- Job: carries a steered cart wheel on a fixed stub axle. Quantity: 400 a year.
- Datum: the tyre's middle plane, z outboard.
- Bearings: two sealed 6205, 52 mm outside and 15 mm wide, at z = −48 to −33 and −13 to 2. The inner rings are clamped on the axle.
- Wheel: its disc has a 62 mm centre hole, a flat inner face at z = −3 out to 158 mm diameter, and is 5 mm thick. Four M10 bolts on a 114.3 mm circle enter from outside and reach 11 mm past that inner face.
- A push-in rubber dust cap, 6 mm deep, closes the 52 mm bore at the outboard end.
- The steering fork's face is at z = −55.
- Load: 3.9 kN radially at z = 0, in dust.

The load stands 5.5 mm outside the outer bearing's centre, and the bearings are 35 mm apart. The outer one carries 3.9 × 40.5 / 35 = 4.5 kN, against a static rating of 7.8 kN.

I turn the hub in one piece from C45 bar, which keeps the wheel's face and both bearing seats on one body without a weld. The seats are bored 51.98 mm for a press fit. Between them a 20 mm land, 46 mm in bore, locates both outer rings.

The flange is 138 mm in diameter and 10 mm thick, inside the wheel's flat face, and has four tapped M10 holes. A 61.8 mm spigot centres the wheel. The outer seat runs on to z = 10, 8 mm past the bearing, which leaves room for the dust cap. The inner end stops at z = −50, 5 mm from the fork. The hub is blackened so that the fits keep their size.

CAD program (CadQuery, mm):

```python
"""Wheel hub."""

import math
import cadquery as cq

NIP = 0.02
BALL_BEARING = (25, 52, 15)  # 6205
WHEEL_PCD = 114.3
WHEEL_PILOT = 62
DISC_IN = -3
WHEEL_BOLTS = [(sx * WHEEL_PCD / math.sqrt(8), sy * WHEEL_PCD / math.sqrt(8)) for sx in (-1, 1) for sy in (-1, 1)]
HUB_IN, HUB_OUT, HUB_D, HUB_FLANGE = -50, 10, 66, (138, 10)  # from the tyre's middle plane
HUB_BEARINGS = (-48, -13)


def turned_section(*corners):
    """Half of a round piece about Z: corners (diameter, z), or (diameter, z, chamfer)."""
    spots = [cq.Vector(c[0] / 2, c[1]) for c in corners]
    points = []
    for k, (corner, spot) in enumerate(zip(corners, spots)):
        neighbours = (spots[k - 1], spots[(k + 1) % len(spots)])
        points += [spot + (other - spot).normalized() * corner[2] for other in neighbours] if len(corner) > 2 else [spot]
    return cq.Workplane("XZ").polyline(points).close()


(flange, thick), seat = HUB_FLANGE, BALL_BEARING[1] - NIP
inner, outer = HUB_BEARINGS[0] + BALL_BEARING[2], HUB_BEARINGS[1]
hub = turned_section(
    (seat, HUB_IN, 1), (HUB_D, HUB_IN, 1), (HUB_D, DISC_IN - thick, 3), (flange, DISC_IN - thick, 1), (flange, DISC_IN, 1), (WHEEL_PILOT - 0.2, DISC_IN),
    (WHEEL_PILOT - 0.2, HUB_OUT, 1), (seat, HUB_OUT, 1), (seat, outer), (seat - 6, outer), (seat - 6, inner), (seat, inner),
).revolve(360, (0, 0, 0), (0, 1, 0))
hub = hub.cut(cq.Workplane("XY").pushPoints(WHEEL_BOLTS).circle(5).extrude(2 * thick, both=True))  # M10

result = hub
```
